Design the dry housing for an upright thruster's motor. It also carries the thruster on the vehicle's keel plate. z = 0 is its mouth, at the propeller end; the keel is at z = 88.

- At the mouth: the drive's collar, with a 43.9 mm spigot 7 mm long, an O-ring, then M42 x 1 to z = 14.
- Motor: 36 mm across, back end at z = 54, with a cable plug 10 x 4.4 mm reaching z = 63. The drive is screwed in first; the plug is pushed on afterwards by hand.
- Keel: flat, with four 4.5 mm holes on a 27 mm square.
- A bulkhead socket, M10 x 1, 15.5 mm flange, goes in from the side, below the motor, with its stud 8 mm long.
- On one of the two, a ring of 48 mm bore slides over from the keel end and sits at z = 20 to 39.

Outside water pressure 0.5 MPa. 40 a year.

The plug must be reached after the drive is in, so the can is open at both ends, with a seat for a lid in its foot. It is bored from solid aluminium bar and anodised.

The mouth is a 44 mm socket with an M42 x 1 thread. Outside, the 48 mm head drops to 46 mm by z = 19, which lets the ring slide on with 1 mm clear. The motor's room is 40.5 mm, leaving a 2.75 mm wall.

The side socket seats on a flat 21 mm from the axis, centred at z = 66. A square end to the motor's room would leave only 0.75 mm of wall under that flat's edge. So the room closes with a 4 mm, 45° taper, and 2.65 mm remains. Below it a 28 mm well leaves 7 mm of metal for the socket's thread.

The foot has a 30 mm lid seat, 8 mm deep, whose shoulder takes the water's push. Round it are four M4 holes, 7.5 mm deep.

CAD program (CadQuery, mm):

```python
"""Motor can."""

import cadquery as cq

KEEL_Z = 9
KEEL_T = 5
KEEL_TOP = KEEL_Z + KEEL_T
PLUG_LAND = 7
SOCKET_L = 17
PORT_D = 10
CONE_L = 30
COLLAR_L = 18
CAN_BORE = 44
CAN_AT = CONE_L + COLLAR_L
MOTOR_ROOM = 40.5
VERTICAL_TIP_Z = 150
CAN_D, CAN_L = 48, VERTICAL_TIP_Z - KEEL_TOP - CAN_AT
CAN_WAIST, CAN_HEAD_L, CAN_WELL = 46, 18, 28
CAN_PORT_AT, CAN_FLAT, CAN_FOOT_PITCH = 66, 21, 27
CAN_TAPER = 4  # the motor's room ends in a taper, which keeps the wall whole under the socket's seat
LID_D = 30
LID_T = 8


def lower_end(d, z, size=0.5):
    """The chamfered end with which an outside starts; with a negative size, the mouth of a bore."""
    return [(d - 2 * size, z), (d, z + abs(size))]


def upper_end(d, z, size=0.5):
    return [(d, z - abs(size)), (d - 2 * size, z)]


def socket(bore):
    """Female half of a can's joint from its mouth at z = 0, with a 20 degree lead-in and a thread relief."""
    step, relief = PLUG_LAND + 0.5, SOCKET_L - 2
    return [(bore + 0.8, 0), (bore, 1.1), (bore, step), (bore - 2, step),
            (bore - 2, relief), (bore - 1.4, relief), (bore - 1.4, SOCKET_L)]


# outside and inside as (diameter, z) with z rising
outside = [*lower_end(CAN_D, 0, 0.4), *upper_end(CAN_D, CAN_HEAD_L + 1, (CAN_D - CAN_WAIST) / 2), *upper_end(CAN_WAIST, CAN_L)]
inside = [*socket(CAN_BORE), (MOTOR_ROOM, SOCKET_L), *upper_end(MOTOR_ROOM, CAN_PORT_AT - 8, CAN_TAPER), (CAN_WELL, CAN_PORT_AT - 8), (CAN_WELL, CAN_L - LID_T),
          (LID_D, CAN_L - LID_T), (LID_D, CAN_L - 1.1), (LID_D + 0.8, CAN_L)]

CAN_FOOT_THREAD = 7.5
CAN_FLAT_W = 18

can = (
    cq.Workplane("XZ")
    .polyline([(d / 2, z) for d, z in [*outside, *reversed(inside)]])
    .close()
    .revolve(360, (0, 0, 0), (0, 1, 0))
)

# seat of the bulkhead socket
seat = cq.Workplane("XY").box(4, CAN_D, CAN_FLAT_W).translate((CAN_FLAT + 2, 0, CAN_PORT_AT))
port = cq.Workplane("YZ", origin=(CAN_FLAT, 0, CAN_PORT_AT)).circle(PORT_D / 2).extrude(-10)
feet = (
    cq.Workplane("XY", origin=(0, 0, CAN_L))
    .rarray(CAN_FOOT_PITCH, CAN_FOOT_PITCH, 2, 2)
    .circle(4 / 2)
    .extrude(-CAN_FOOT_THREAD)
)

result = can.cut(seat).cut(port).cut(feet)
```
